- Takes a square key's torque, up to 100 N m, and drives the bevel-toothed ring of a lathe chuck. Three per chuck, 15,000 a year.
- Its axis is radial. Distances x run from the chuck axis; the round rim has radius 62.5, and nothing may stand beyond it.
- Bearings in the iron body: a 24 mm bore through the wall from x 46.5 to the rim, and a blind 10 mm bore from x 25 down to x 16.2. The pinion goes in from outside.
- Ring gear: 41 straight teeth, module 2.25 at x 46.1, from x 29.5 outward, pressure angle 31.5°; pitch line 10.1 from the pinion's axis at x 46.1.
- A fixed 4.2 mm pin crosses at x 55, 12 from the axis, and must hold the pinion lengthwise against 1.6 kN.
- Key: 9.85 square, 10 deep, pushed in by hand. Its spring, 15.1 inside, rests on the outer face.
- Grease inside, chips outside.

With a mid-face pitch radius of 8.3 mm, 100 N m puts 12 kN on a tooth. So the pinion is turned from 42CrMo4 and hardened through, and it runs in bearings on both sides of its teeth.

The pitch line gives nine teeth. Their tips are turned down to 23.8, because they must pass the 24 mm bore. The flanks follow the involute that the ring's straight flanks generate, slightly relieved at tip and root so that no tip strikes.

The pilot is 9.96 across, with a 1 mm fillet where it meets the teeth. The head, 23.96 across and 11.1 long, ends 1.4 mm inside the rim at its middle, at x 61.1. With only 1 mm there, the side edges of its flat face would stand 0.06 mm proud, and nearly 0.3 when the play at the pin is taken up, and nothing may stand beyond the rim. At 1.4 mm the edges stay 0.1 mm inside the rim, even with the play taken up. The socket and its drilled hole are set from this face. Between teeth and head a 15 mm neck lets the cutter run out.

The socket is 10 square and 10 deep in a hole drilled 14 deep, with room for the broach's chips. A half-round groove, 4.5 wide, takes the pin at x 55 and leaves 2.9 mm over the socket's corners. The countersink stays at 15, so the spring has a flat seat.

The part in CadQuery (millimetres):

```python
"""Pinion."""

from math import atan, cos, degrees, hypot, radians, sin, tan
import cadquery as cq

BODY_D = 125
EDGE = 0.5
FIT = 0.04
MODULE, PINION_TEETH, SCROLL_TEETH = 2.25, 9, 41
PRESSURE_ANGLE = 31.5  # the flank that a 60 degree cutter leaves along the scroll's root cone
PINION_ADDENDUM = 0.95 * MODULE
PINION_TOOTH = 3.75
BACKLASH = 0.25
TIP_RELIEF = 0.03
ROLL_IN, ROLL_OUT = -38, 13  # the pinion's angles between which a flank is generated
RATIO = SCROLL_TEETH / PINION_TEETH
HEEL_X, PITCH_R = MODULE * SCROLL_TEETH / 2, MODULE * PINION_TEETH / 2
CONE, CONE_LENGTH = atan(PITCH_R / HEEL_X), hypot(PITCH_R, HEEL_X)
FLANK_SLOPE, TIP_CONE = tan(radians(PRESSURE_ANGLE)), CONE + atan(PINION_ADDENDUM / CONE_LENGTH)
VEE_CONE = CONE + atan((PINION_TOOTH + BACKLASH) / 2 / FLANK_SLOPE / CONE_LENGTH)  # where the flanks of a scroll's gap would meet
HEAD_D = 24
FACE_X = BODY_D / 2 - 1.4  # keeps the flat face's side edges inside the round rim
SQUARE, SQUARE_CORNER, SINK_D = 10, 0.6, 15
SQUARE_DEPTH = 10
SOCKET_DRILL_D = 9.9
SOCKET_DRILL_DEPTH = 14
PILOT_D = 10
PILOT_X = 17
PILOT_FILLET = 1
TOE_X, NECK_D, NECK_FILLET, HEAD_X = 29.5, 15, 1, 50
TIP_D = 23.8  # the teeth are turned down to pass through the head's bearing
TIP_X, ROOT_SLOPE = TIP_D / 2 / tan(TIP_CONE), PILOT_D / 2 / TOE_X
KEEPER_X = 55
KEEPER_Y = HEAD_D / 2
KEEPER_GROOVE_D = 4.5


def drill_point(d, angle=140):
    return d / 2 / tan(radians(angle / 2))


def turned(vector, axis, angle):
    return cq.Vector((cq.Location((0, 0, 0), axis, angle) * cq.Location(vector)).toTuple()[0])


def flank(share):
    """Point at x = 1 of a pinion's gap, from its root (0) to its tip (1): the involute that the scroll's flank
    generates as the two roll, relieved at both ends so that no tip strikes."""
    roll = ROLL_IN + share * (ROLL_OUT - ROLL_IN)
    normal = turned(cq.Vector(-sin(VEE_CONE), 1 / FLANK_SLOPE, cos(VEE_CONE)).normalized(), (0, 0, 1), roll / RATIO)
    pitch_line = cq.Vector(cos(CONE), 0, sin(CONE))
    point = pitch_line - normal * pitch_line.dot(normal)
    turn = roll + 180 / PINION_TEETH + degrees((BACKLASH / 2 + TIP_RELIEF * (2 * share - 1) ** 4) / PITCH_R)
    return turned(point * (1 / point.x), (1, 0, 0), turn)


pilot, head, neck = (PILOT_D - FIT) / 2, (HEAD_D - FIT) / 2, NECK_D / 2
floor_x = FACE_X - SOCKET_DRILL_DEPTH
involute = [flank(k / 8) for k in range(9)]

# one tooth gap, with a round root; it runs out level through the pilot's fillet
sections = []
for x, size in ((TOE_X - 2 * PILOT_FILLET, TOE_X), (TOE_X, TOE_X), (HEEL_X + 1, HEEL_X + 1)):
    left, right = ([(side * p.y * size, p.z * size) for p in involute] for side in (1, -1))
    sections.append(
        cq.Workplane("YZ", origin=(x, 0, 0))
        .spline(left)
        .threePointArc((0, hypot(*right[-1])), right[-1])
        .spline(right[::-1])
        .threePointArc((0, ROOT_SLOPE * size), left[0])
        .wire()
        .val()
    )
gap = cq.Workplane(obj=cq.Solid.makeLoft(sections, True))

pinion = (
    cq.Workplane("XZ")
    .moveTo(PILOT_X, 0)
    .lineTo(PILOT_X, pilot - EDGE)
    .lineTo(PILOT_X + EDGE, pilot)
    .lineTo(TOE_X - PILOT_FILLET, pilot)
    .tangentArcPoint((TOE_X, pilot + PILOT_FILLET), relative=False)
    .lineTo(TOE_X, TOE_X * tan(TIP_CONE))
    .lineTo(TIP_X, TIP_D / 2)
    .lineTo(HEEL_X, TIP_D / 2)
    .lineTo(HEEL_X, neck + NECK_FILLET)
    .tangentArcPoint((HEEL_X + NECK_FILLET, neck), relative=False)
    .lineTo(HEAD_X - NECK_FILLET, neck)
    .tangentArcPoint((HEAD_X, neck + NECK_FILLET), relative=False)
    .lineTo(HEAD_X, head - EDGE)
    .lineTo(HEAD_X + EDGE, head)
    .lineTo(FACE_X - EDGE, head)
    .lineTo(FACE_X, head - EDGE)
    .lineTo(FACE_X, SINK_D / 2)
    .lineTo(FACE_X - (SINK_D - SOCKET_DRILL_D) / 2, SOCKET_DRILL_D / 2)
    .lineTo(floor_x, SOCKET_DRILL_D / 2)
    .lineTo(floor_x - drill_point(SOCKET_DRILL_D), 0)
    .close()
    .revolve(360, (0, 0, 0), (1, 0, 0))
)

# half-round groove for the keeper
groove = (
    cq.Workplane("XZ")
    .moveTo(KEEPER_X, KEEPER_Y)
    .circle(KEEPER_GROOVE_D / 2)
    .revolve(360, (0, 0, 0), (1, 0, 0))
)
pinion = pinion.cut(groove)

for k in range(PINION_TEETH):
    pinion = pinion.cut(gap.rotate((0, 0, 0), (1, 0, 0), (k + 0.5) * 360 / PINION_TEETH))

socket = (
    cq.Workplane("YZ", origin=(FACE_X - SQUARE_DEPTH, 0, 0))
    .rect(SQUARE, SQUARE)
    .extrude(SQUARE_DEPTH)
    .edges("|X")
    .fillet(SQUARE_CORNER)
)

result = pinion.cut(socket)
```
